This part is the floor of a drone's battery bay. It also carries the electronics under it and the belly cover. Datum: x from the mid-plane, y toward the tail, z up from the ground; mm.

- Battery: about 640 g, slides in from the tail. 61 wide, 40.4 high at y 85, centred at z 47.5, narrowing 0.55° a side to y -44. Guide it below and at its sides, and let cooling air reach it.
- Hull: four boss faces at z 48, x ±35.6, y -30 and 56, for 2 mm thread-forming screws from below.
- Belly cover: screwed from below at z 13.5; (±38.5, -39), (±39, 6), (±38, 70).
- Circuit boards: backs at z 21.6, screws at (±27.5, -7.5), (±27.5, 57.5), (±16.1, 72); their parts reach z 25.
- Battery socket: flange underside at z 33, screws from above at (±16, -53.8).
- Hull inside: 86 wide at the floor's level, 81 at z 48; y -59 to 82.
- Load: 17 N from the battery at full lift. On the ground the drone, 1.85 kg or 18 N, stands on the belly cover, which pushes up on its six screw places here; a hard landing pushes more.
- 20,000 a year.

Everything here hangs from four points, so one moulding in PA6-GF30 replaces a plate with 18 separate standoffs. Only 2.3 mm lies between the boards' parts and the battery, which leaves room for a 1.4 mm floor.

Four hollow pillars rise to the hull's bosses at z 48. Their screws sit deep inside, on 1.6 mm seats, so that 8 mm screws do. Solid posts go down to the cover and the boards, with 1.6 mm pilots for thread-forming screws. All pillars and posts stand upright, so the mould opens in two halves with no slides.

On the ground each of the six cover posts pushes up with about 3 N, at most 5.5 mm outside the floor's edge, on a tongue 5.6 wide and 1.4 thick. That bends the tongue to 9 MPa; moist PA6-GF30 breaks at about 110. A flat landing at some twelve times the drone's weight would therefore break the tongues, and one on a single foot sooner. How hard it lands is still open: drop the drone with its battery in, flat and on one foot. If a tongue cracks, thicken all six downward to 2.4 mm, which cuts the stress to about a third.

The side guides and two floor rails follow the battery's taper. It enters loosely and ends with about 0.1 mm of play at the guides' feet. The guides flare at the tail to catch its nose. Two openings of 26 x 30 mm let air up to the battery.

The model, in build123d:

```python
"""Battery tray."""

import math
from functools import cache
from build123d import *

WALL, DRAFT = 1.4, 1.0
PILOT, CLEAR, HEAD_ROOM, BOSS, TOWER, SEAT = 1.6, 2.3, 4.3, 4.2, 7, 1.6  # for 2 mm thread-forming screws
BELLY_SCREWS, BELLY_JOINT_Z = [(38.5, -39), (39, 6), (38, 70)], 13.5
TRAY_Z, TRAY_JOINT_Z, TRAY_SCREWS = 25.6, 48, [(35.6, -30), (35.6, 56)]
MAIN_SIZE, MAIN_Y, MAIN_Z, MAIN_SCREWS = (64, 74, 1.2), 25, 20.4, [(27.5, -32.5), (27.5, 32.5)]
CHARGER_Y = 72
CHARGER_SCREWS = [(16.1, 0)]
BOARD_SCREWS = [(x, MAIN_Y + y) for x, y in MAIN_SCREWS] + [(x, CHARGER_Y + y) for x, y in CHARGER_SCREWS]
PACK_W = 61
PACK_H = 40.4
PACK_Z = 47.5
PACK_DRAFT = 0.55
FLANGE_Y = 85.25
PLUG_Z, SOCKET_Y = 34, -53.8


def oblong(w, h, r=0.0, x=0.0, y=0.0):
    r = min(r, min(w, h) / 2 - 0.05)
    return [(x + i * w / 2, y + j * h / 2, r) for i, j in ((1, -1), (1, 1), (-1, 1), (-1, -1))]


def pairs(*spots):
    """Each spot and its twin on the other side."""
    return [(s * p[0], *p[1:]) for p in spots for s in (1, -1)]


def inset(corners, by):
    """The outline moved inward all round."""
    points = [Vector(c[0], c[1]) for c in corners]
    hand = math.copysign(1, sum(a.cross(b).Z for a, b in zip(points, points[1:] + points[:1])))
    moved = []
    for k, (p, c) in enumerate(zip(points, corners)):
        a, b = (p - points[k - 1]).normalized(), (points[(k + 1) % len(points)] - p).normalized()
        q = p + Vector(-a.Y - b.Y, a.X + b.X) * (hand * by / (1 + a.dot(b)))
        r = c[2] if len(c) > 2 else 0
        moved.append((q.X, q.Y, max(r - by * math.copysign(1, hand * a.cross(b).Z), 0.2) if r else 0))
    return moved


def outline(corners, plane=Plane.XY, z=0.0, slope=0.0):
    """A closed line through corners with their radii, z over the plane and rising by slope along its y."""
    points = [plane.from_local_coords((c[0], c[1], z + slope * c[1])) for c in corners]
    bends = []
    for k, (p, c) in enumerate(zip(points, corners)):
        r = c[2] if len(c) > 2 else 0
        a, b = (points[k - 1] - p).normalized(), (points[(k + 1) % len(points)] - p).normalized()
        half = math.radians(a.get_angle(b)) / 2
        bends.append((p + a * (r / math.tan(half)), p + (a + b).normalized() * (r / math.sin(half) - r), p + b * (r / math.tan(half))) if r else (p,))
    edges = []
    for bend, following in zip(bends, bends[1:] + bends[:1]):
        edges += [Edge.make_three_point_arc(*bend)] if len(bend) > 1 else []
        edges.append(Edge.make_line(bend[-1], following[0]))
    return Wire(edges)


def prism(corners, z0, z1, draft=0.0, plane=Plane.XY):
    """An outline extruded from z0 to z1, narrowing on the way by the draft."""
    if not draft:
        return Solid.extrude(Face(outline(corners, plane, z0)), plane.z_dir * (z1 - z0))
    return Solid.make_loft([outline(corners, plane, z0), outline(inset(corners, abs(z1 - z0) * math.tan(math.radians(draft))), plane, z1)], True)


def post(x, y, d, z0, z1, draft=0.0, plane=Plane.XY):
    """A round boss or hole, d across at z0 and narrowing toward z1 by the draft."""
    foot = Plane(plane.from_local_coords((x, y, z0)), plane.x_dir, plane.z_dir * math.copysign(1, z1 - z0))
    if not draft:
        return Solid.make_cylinder(d / 2, abs(z1 - z0), foot)
    return Solid.make_cone(d / 2, d / 2 - abs(z1 - z0) * math.tan(math.radians(draft)), abs(z1 - z0), foot)


def twins(*shapes):
    return [t for s in shapes for t in (s, s.mirror(Plane.YZ))]


def cut(shapes):
    add(shapes, mode=Mode.SUBTRACT)


def pack_sag(y):
    """How much the battery's case has narrowed on each side at y."""
    return (FLANGE_Y - y) * math.tan(math.radians(PACK_DRAFT))


def pack_rail(x, way, foot):
    """A rib that guides the battery from above (1) or below (-1)."""
    line = [(y, PACK_Z + way * (PACK_H / 2 - pack_sag(y) + 0.1)) for y in (-41.5, 77)]
    return prism([*line, (79.6, foot), (-43.4, foot)], x - 0.6, x + 0.6, plane=Plane.YZ)


@cache
def make_battery_tray():
    top, mid = TRAY_Z + WALL, TRAY_Z + WALL / 2
    with BuildPart() as tray:
        with BuildSketch(Plane.XY.offset(TRAY_Z)):
            with Locations((0, 17.6)):
                RectangleRounded(67, 127, 2.5)
            with Locations((0, -50)):
                RectangleRounded(40, 15, 2)
            for x, y in pairs(*BELLY_SCREWS):
                with Locations((x - math.copysign(3, x), y)):
                    SlotOverall(11.6, 5.6)
            with Locations(*pairs(*TRAY_SCREWS)):
                Circle(4.3)
        extrude(amount=WALL)
        # Side guides and floor rails follow the taper of the battery's case, and flare toward the opening
        guide = [(PACK_W / 2 - pack_sag(y) + gap, y) for y, gap in ((-42, 0.1), (-42, 1.7), (76.5, 1.7), (78.5, 2.8), (79.6, 2.8), (79.6, 1.6), (77, 0.1))]
        add(twins(prism(guide, mid, top + 10, 0.6), pack_rail(18, -1, mid)))
        add([post(x, y, TOWER + 0.2, TRAY_JOINT_Z, mid, -0.6) for x, y in pairs(*TRAY_SCREWS)])
        add([prism(oblong(2.4, 4, 0, x - math.copysign(3.8, x), y), mid, top + 9.5, DRAFT) for x, y in pairs(*TRAY_SCREWS)])
        cut([post(x, y, HEAD_ROOM + 0.2, TRAY_JOINT_Z - SEAT, 20, -0.6) for x, y in pairs(*TRAY_SCREWS)])
        cut([post(x, y, CLEAR, 40, 50) for x, y in pairs(*TRAY_SCREWS)])
        hanging = [(x, y, BELLY_JOINT_Z) for x, y in pairs(*BELLY_SCREWS)] + [(x, y, MAIN_Z + MAIN_SIZE[2]) for x, y in pairs(*BOARD_SCREWS)]
        add([post(x, y, BOSS, z, mid, -0.6) for x, y, z in hanging + pairs((16, SOCKET_Y, PLUG_Z - 1))])
        cut([post(x, y, PILOT, z, min(z + 7, top - 0.8)) for x, y, z in hanging] + [post(x, y, PILOT, PLUG_Z, top + 0.5) for x, y in pairs((16, SOCKET_Y))])
        cut([prism(oblong(26, 30, 4, 0, y), TRAY_Z - 1, top + 1) for y in (-24, 64)])  # cooling air for the battery
    return tray.part


result = make_battery_tray()
```
